Design the carrier for a rubber safety switch edge that runs round the front and both sides of a driverless truck.

All sizes are from the truck's middle (x) and the edge's foremost point (y). The edge's outer face lies at y = 0 and x = ±480, with 80 mm corner radii, and runs back to y = 635. It pushes onto a plate rim 6 mm thick, grips 8 mm of it, and stands 22 mm out from that rim.

The carrier hangs under the truck's 8 mm base plate, whose outline starts at y = 32 and x = ±440. Below it, 67 mm are free to the floor. Inward there is room to x = ±395 at the sides and y = 75 at the front. The base plate has eight 6.6 mm through holes for M6 screws: at x = ±130 and ±260 on y = 46, and at x = ±430 on y = 200 and y = 430.

If the truck drives against a wall, it pushes with up to 2.4 kN. The carrier gets bent in hard use and must come off without touching the base plate's welds. 300 a year.

The switch edge wants an unbroken 6 mm rim, so the carrier is a single flat U of 6 mm S235, cut by laser. It needs no bends. Its outline lies 22 mm inside the edge's face: front at y = 22, sides at x = ±458, corners of 58.

The front band is 40 deep and the side arms 53 wide. That leaves the rim 10 mm clear of the base plate in front and 18 at the sides, enough for the 8 mm grip.

A push against a wall lies in the plate's own plane, where it is stiff. Eight M6 screws hold it, four in front and two on each side. Even if only two took the 2.4 kN, each would see 1.2 kN over 20 mm², or 60 MPa in shear.

The threads are in the rail and the screws come from above, so no heads or nuts hang below it. A bent rail is unscrewed and replaced. It is powder-coated.

CAD program (CadQuery, mm):

```python
"""Bumper rail."""

import cadquery as cq

BODY_REAR = 635
BUMPER_X = 480
BUMPER_R = 80
BUMPER_DEEP = 22
RAIL_T = 6


def grid(us, vs):
    return [(u, v) for u in us for v in vs]


def pair(value, middle=0):
    """Right, then left."""
    return middle + value, middle - value


BUMPER_HOLES = grid(pair(130) + pair(260), [46]) + grid(pair(430), [200, 430])


def plate(half_width, front, radius):
    """A plate from front to the body's rear, with its front corners rounded."""
    return (
        cq.Workplane("XY", origin=(0, front, 0))
        .box(2 * half_width, BODY_REAR - front, RAIL_T, centered=(True, False, False))
        .edges("|Z and <Y")
        .fillet(radius)
    )


holes = cq.Workplane("XY").pushPoints(BUMPER_HOLES).circle(6 / 2).extrude(RAIL_T)

result = (
    plate(BUMPER_X - BUMPER_DEEP, BUMPER_DEEP, BUMPER_R - BUMPER_DEEP)
    .cut(plate(405, 62, 30))
    .cut(holes)
)
```
